Job: bring 10 A from a socket clip to a fixed contact inside a relay.

All lengths run from the socket face, positive into the relay. Outside, the clip takes a flat blade 4.75 x 0.5 mm that stands out 6 to 7 mm, with a 2.6 mm hole 3.1 mm from the face. The plastic floor spans 0 to 3.5 mm, with a slot 4.87 x 0.54 mm through it, entered from inside, where its last 0.5 mm flares to 1.04 mm across the blade's thickness. The contact is a rivet with a 1.8 mm shank, centred at 9.2 mm, and grips 0.5 mm of metal. Barriers leave 8.2 mm of width and end at 12 mm. In the outer poles the base's rim, from 3.5 to 5.6 mm, stands 2.75 mm from the terminal's centreline on one side.

The clip pushes or drags the blade with about 4.5 N. It must not shift or rock, because the contact gap is only about 0.6 mm; that gap is set after assembly by bending this part. Three million a year.

Brass C260 conducts, springs a little and still bends for adjustment. At three million a year it is pierced and blanked flat from 0.5 mm strip, then silvered. The full section is 4.75 x 0.5 = 2.4 mm², or 4.2 A/mm²; beside the 2.6 mm hole 1.1 mm² is left.

Three features fix it in the floor:
- From 1.6 to 3.5 mm the root widens to 4.95 mm and bites 0.08 mm into the slot. The blade ahead of it passes freely.
- A 5.4 mm shoulder at 3.5 mm stops it being dragged out.
- Lugs 1.2 mm wide, staked up on both faces just outside the floor, stop it being pushed in.

The tip has 0.9 mm corner chamfers and a bevel on both faces, to enter slot and clip. Inside, the strip returns to 4.75 mm and ends at 11.4 mm, which leaves 1.3 mm of brass beyond the rivet hole and stays below the barriers' tops.

The rim in the outer poles sets the shoulder's width. At 5.55 mm it would reach 2.775 mm from the centreline and cut 0.025 mm into the rim; at 5.4 mm it clears the rim by 0.05 mm and still overlaps the slot by more than 0.2 mm a side. It steps out only 0.225 mm from the root, so its corners at 3.5 mm are rounded to just 0.1 mm, which leaves a flat to bear on the floor.

The part in build123d (millimetres):

```python
"""Fixed terminal."""

from build123d import *

BLADE_W, BLADE_T, BLADE_L, BLADE_CHAMFER = 4.75, 0.5, 6.2, 0.9
BLADE_HOLE, SHOULDER_W = 2.6, 5.4  # the shoulder clears the base's rim in the outer poles
BEVEL_L, BEVEL_T = 0.5, 0.12
CONTACT_X, FIXED_END = 9.2, 11.4
STAKE = (0.5, 1.2, 1)  # length, width, and height over the lugs on both faces
BARB = 0.2
FLOOR = 3.5
BASE_X = 5.6
SHANK_D = 1.8
BLADE = [(-BLADE_L, BLADE_W / 2 - BLADE_CHAMFER, 0.3), (BLADE_CHAMFER - BLADE_L, BLADE_W / 2, 0.3),
         (1, BLADE_W / 2, 0), (1.6, (BLADE_W + BARB) / 2, 0), (FLOOR, (BLADE_W + BARB) / 2, 0),
         (FLOOR, SHOULDER_W / 2, 0.1), (FLOOR + 1.6, SHOULDER_W / 2, 0.25)]
FIXED_TERMINAL = BLADE + [(BASE_X, BLADE_W / 2, 0.25), (FIXED_END, BLADE_W / 2, 0.5)]
FIXED_HOLES = [(-BLADE_L / 2, 0, BLADE_HOLE), (CONTACT_X, 0, SHANK_D)]


def whole(half, other=None):
    """A half outline and its mirror image, or that of the other half where the two differ."""
    return half + [(x, -y, r) for x, y, r in reversed(other or half)]


def outline(half, other=None):
    with BuildSketch() as sketch:
        Polygon(*[(x, y) for x, y, _ in reversed(whole(half, other))], align=None)
        for x, y, r in whole(half, other):
            if r:
                fillet(sketch.vertices().sort_by_distance((x, y))[0], r)
    return sketch.sketch


def plate(half, t, holes=(), other=None):
    with BuildPart() as part:
        with BuildSketch():
            add(outline(half, other))
            for x, y, d in holes:
                with Locations((x, y)):
                    Circle(d / 2, mode=Mode.SUBTRACT)
        extrude(amount=t)
    return part.part


half = FIXED_TERMINAL
holes = FIXED_HOLES
staked = True

with BuildPart() as part:
    add(plate(half, BLADE_T, holes))
    with BuildSketch(Plane.XZ.shift_origin((-BLADE_L, 0, BLADE_T / 2))):
        Polygon((0, BLADE_T / 2), (0, BLADE_T / 2 - BEVEL_T), (BEVEL_L, BLADE_T / 2), align=None)
        mirror(about=Plane.XZ)
    extrude(amount=BLADE_W / 2, both=True, mode=Mode.SUBTRACT)
    if staked:
        with Locations((-STAKE[0] / 2, 0, BLADE_T / 2)):  # lugs staked up against the base
            Box(*STAKE)

result = part.part
```
